A camera turret is turned by a stepper motor through one pair of spur gears, and the motor's gear is to be designed. The turret's gear is aluminium, with 68 teeth of module 0.8 and 20° pressure angle, 6 mm wide; its axis lies 34 mm from the motor's. Its teeth are 0.064 mm thinner than half the pitch, measured on the pitch circle. The motor shaft is plain, 5 mm across, and stands 20 mm above the motor's face; the large gear's teeth occupy 10 to 16 mm of that height. The motor gives at most 0.06 N m and reverses often, and play shows in the picture. The gears run inside a closed housing. A hundred a year are wanted.

The centre distance leaves 2 × 34 / 0.8 − 68 = 17 teeth, which at 20° is just enough to avoid undercut. The tooth force is small, 0.06 / 0.0068 = 8.8 N, so easy machining decides the material. C360 brass turns, reams and hobs cleanly, and runs well against aluminium.

The gear is a plain cylinder without a hub. It is 9 mm wide, 1.5 mm more than its partner on each side, so the full mesh survives small errors in height.

A set screw would push so small a gear off centre. The bore is reamed to 5.03 mm instead and bonded to the shaft. At 0.06 N m the bond sees 24 N over 141 mm², or 0.17 MPa, and has no play when the motor reverses. More than 3 mm of brass remains between bore and tooth roots.

The mesh does have play. If this gear's teeth were also 0.064 mm thinner than half the pitch, the two gaps together would let the turret swing by 0.128 / 27.2 rad, or 0.27°. Its teeth are therefore the full 1.26 mm on the pitch circle; the large gear's thinning alone leaves the pair room to run, and the play is 0.064 / 27.2 rad, or 0.13°.

The part in FreeCAD (millimetres):

```python
"""Pan pinion. z = 0 is its lower end, 8.5 mm above the motor's face."""

import math
import FreeCAD as App
import Part
from FreeCAD import Vector

SIDES = (-1, 1)  # left, right
Z = Vector(0, 0, 1)


def polar(r, angle):
    return r * math.cos(math.radians(angle)), r * math.sin(math.radians(angle))


PAN_GEARS = (0.8, 17, 68)


def toothed(blank, module, teeth, start, end):
    """A turned blank with 20 degree involute teeth; one tooth points to +x."""
    pitch_r, angle = module * teeth / 2, math.radians(20)
    base_r, root_r, tip_r = pitch_r * math.cos(angle), pitch_r - 1.25 * module, pitch_r + 1.2 * module

    def flank(r, side):
        roll = math.acos(min(1, base_r / r))
        tooth = math.pi / 2 / teeth + math.tan(angle) - angle - math.tan(roll) + roll  # half the pitch: only the large gear's teeth are thinned
        return Vector(*polar(r, side * (180 / teeth - math.degrees(tooth))), start)

    low = max(base_r, root_r + 0.1 * module)
    root, tip = [Part.LineSegment(flank(r, -1), flank(r, 1)).toShape() for r in (root_r, tip_r)]
    left, right = [
        [
            Part.LineSegment(flank(root_r, s), flank(low, s)).toShape(),
            Part.Arc(*(flank(r, s) for r in (low, (low + tip_r) / 2, tip_r))).toShape(),
        ]
        for s in SIDES
    ]
    gap = Part.Face(Part.Wire([root, *left, tip, *reversed(right)])).extrude(Z * (end - start))
    gaps = [gap.rotated(Vector(), Z, (i + 0.5) * 360 / teeth) for i in range(teeth)]

    # The blank's seam is turned into a gap, so that it splits no tooth
    return blank.rotated(Vector(), Z, 180 / teeth).cut(gaps)


blank = Part.makeCylinder(PAN_GEARS[0] * (PAN_GEARS[1] / 2 + 1), 9).cut(Part.makeCylinder(5.03 / 2, 9))

result = toothed(blank, *PAN_GEARS[:2], 0, 9)
Part.show(result)
```
